This panel closes the top of a washer's plastic cabinet round its service openings. Positions run from its middle, x right and y rearward.

- The walls are flame-retardant polypropylene, 1,960 × 1,660 mm inside, with rebates 4 mm deep and 10 mm high along their tops.
- Underneath, a steel frame's front rail reaches 40 mm in.
- Two removable metal covers lie over heater, filter and fan: x −610 to 478, y −805 to 412; and x 480 to 930, y ±412.
- An exhaust pipe of the same plastic, 250 mm outside, ends flush at x 355, y 640. A duct flange is screwed on round it at twelve points on a 286 mm circle.
- Flush steel ends come up from the frame: lifting sockets, 26 mm across, at ±960, ±810, and tubes, 20 mm, at ±960, ±500.
- The skin outgrows steel by 0.134 mm per metre and kelvin; allow 20 K.
- 30 a year.

Most of this panel is opening. I cut it from 10 mm flame-retardant polypropylene, which fills the rebates flush and welds to the walls. At 1,968 × 1,668 mm it reaches 4 mm into each rebate. It is a flat sheet with through cuts only, so a CNC router does everything in one setting. A laser would melt the edges of so thick a sheet, and can drive toxic, corrosive fumes out of its flame retardant. A 4 mm cutter rounds the opening's inner corners to 2 mm, which the covers' square corners still clear by 0.6 mm.

Both covers share one L-shaped opening with 1 mm of play round them. They lie only 2 mm apart, so no bar fits between them. At the front a strip of just 28 mm is left, but it lies on the frame's rail.

The steel ends need room, because the plastic grows and they do not. The farthest are 1.26 m from the middle: 0.134 × 1.26 × 20 = 3.4 mm. Their holes, 34 and 28 mm, leave 4 mm all round. The exhaust pipe is welded in, so its hole is only 0.4 mm larger than the pipe. Twelve 6 mm holes round it take the duct's flange.

The part in CadQuery (millimetres):

```python
"""Roof."""

import cadquery as cq

WIDTH = 1980
DEPTH = 1680
SKIN = 10
IN_X, IN_Y = WIDTH / 2 - SKIN, DEPTH / 2 - SKIN
LIGHT = (40, 40, 3)
HOOD_BAR = LIGHT[0]
GROWTH = 8  # added to the diameter of the holes round the steel ends, where the plastic moves by up to 3.4 in 20 K
HOOD_X = IN_X - HOOD_BAR / 2
HOOD_Y = IN_Y - HOOD_BAR / 2
HOOD_BOLT_YS = (-500, 500)
KEY_TUBE_D = 20
LIFTING_NECK = (26, 16)
SEAM = 1
LET_IN = 4
SIDE_Y = IN_Y + LET_IN
ROOF_COVER_XS = (-610, 478)
GRILLE_XS = (480, 930)
ROOF_COVER_W = 824
ROOF_COVER_FRONT = -805
STACK_AT = (355, 640)
STACK_D = 250
DUCT_BOLTS = (143, 12)


def make_roof():
    left = ROOF_COVER_XS[0] - SEAM
    cover_right = ROOF_COVER_XS[1] + SEAM
    grille_right = GRILLE_XS[1] + SEAM
    front = ROOF_COVER_FRONT - SEAM
    half_w = ROOF_COVER_W / 2 + SEAM
    opening = [
        (left, front),
        (cover_right, front),
        (cover_right, -half_w),
        (grille_right, -half_w),
        (grille_right, half_w),
        (left, half_w),
    ]
    roof = (
        cq.Workplane("XY")
        .rect(2 * (IN_X + LET_IN), 2 * SIDE_Y)
        .extrude(SKIN)
        .faces(">Z")
        .workplane(origin=(0, 0, 0))
        .polyline(opening)
        .close()
        .cutThruAll()
        .rarray(2 * HOOD_X, 2 * HOOD_Y, 2, 2)
        .hole(LIFTING_NECK[0] + GROWTH)
        .rarray(2 * HOOD_X, HOOD_BOLT_YS[1] - HOOD_BOLT_YS[0], 2, 2)
        .hole(KEY_TUBE_D + GROWTH)
    )
    # the exhaust duct's flange screws on round the stack
    return (
        roof.faces(">Z")
        .workplane(origin=(*STACK_AT, 0))
        .hole(STACK_D + 0.4)
        .polarArray(DUCT_BOLTS[0], 0, 360, DUCT_BOLTS[1])
        .hole(6)
    )


result = make_roof()
```
